Design the hub that joins a hand lever to the eccentric shaft of a sheet clamp, on a manual shear built 300 times a year for unheated workshops. The shaft, 24.96 mm in diameter, stands 23 mm out of the front face of a fixed beam, and the hub must also stop it from sliding out to the rear, with 0.3 mm of play at the beam. The lever's axis lies 12 mm in front of the beam; its 14 mm shank ends in a flat shoulder 22 mm from the shaft's axis, and from there a 12 mm stud runs on into a thread in the shaft, while the hand pushes with 80 N, 125 mm from the axis.

The stud carries the hand's 80 x 0.125 = 10 Nm straight into the shaft. The hub has to seat the lever's shoulder, steady the stud and hold the shaft in the beam.

It is turned from C45 bar, 48 mm in diameter and 28 mm long. A flat shoulder would touch a round hub only along a line, so a 15 mm spot face is sunk 2 mm into its side. Under it 9.5 mm of wall remain, in which a 12.1 mm hole guides the stud's plain shank. The hole goes through this one wall only.

The 25 mm bore is blind and 23.5 mm deep. The shaft fills 22.7 mm of it, so its end never touches the floor, and the lever's stud alone sets the 0.3 mm at the beam. The remaining 4.5 mm of floor cover the shaft's end. The front edge is bevelled and the surface blackened.

The part in build123d (millimetres):

```python
"""Lever hub. Along z, which points to the front; z = 0 is the lever's axis, and the lever points to -x."""

from build123d import *

BEAM_FRONT = -54
CAM_JOURNAL = 25
LEVER_HUB_D = 48
LEVER_HUB_L = 28
LEVER_D = 14
LEVER_Y = BEAM_FRONT - 12
LEVER_SEAT = 22  # from the hub's axis to the lever's shoulder
LEVER_STUD_D = 12
LEVER_HOLE = LEVER_STUD_D + 0.1
LEVER_HUB_REAR = LEVER_Y - BEAM_FRONT + 0.3
LEVER_HUB_BORE_L = 23.5
DOWN = (0, 0, -1)
REAR = (0, 1, 0)
LEFT = (-1, 0, 0)
RIGHT = (1, 0, 0)
BELOW = (Align.CENTER, Align.CENTER, Align.MAX)


def facing(way, x, y, z):
    """A place whose z axis points that way."""
    return Plane(origin=(x, y, z), x_dir=REAR if way[0] else RIGHT, z_dir=way).location


def drill(places, d, depth):
    with Locations(*places):
        Cylinder(d / 2, depth, align=BELOW, mode=Mode.SUBTRACT)


def round_corners(sketch, corners):
    """Fillets the sketch at each corner (x, y, radius)."""
    for x, y, radius in corners:
        fillet(sketch.vertices().sort_by_distance((x, y, 0))[0], radius)


def outline(plane, *corners):
    """A polygon on the plane; a corner (x, y, radius) is rounded."""
    points = [corner[:2] for corner in corners]
    if sum(a[0] * b[1] - a[1] * b[0] for a, b in zip(points, points[1:] + points[:1])) < 0:
        points.reverse()
    with BuildSketch(plane) as sketch:
        Polygon(*points, align=None)
        round_corners(sketch, [corner for corner in corners if len(corner) == 3])
    return sketch.sketch


def lever_hub_section():
    rear, front, r = LEVER_HUB_REAR, LEVER_HUB_REAR + LEVER_HUB_L, LEVER_HUB_D / 2
    return outline(Plane.XZ, (0, rear), (r - 1, rear), (r, rear + 1), (r, front - 6), (r - 8, front), (0, front))


r = LEVER_HUB_D / 2
with BuildPart() as hub:
    revolve(lever_hub_section())
    # Seats of the eccentric and the lever
    drill([facing(DOWN, 0, 0, LEVER_HUB_REAR)], CAM_JOURNAL, LEVER_HUB_BORE_L)
    drill([facing(LEFT, -r, 0, 0)], LEVER_D + 1, r - LEVER_SEAT)
    drill([facing(LEFT, -r, 0, 0)], LEVER_HOLE, r)

result = hub.part
```
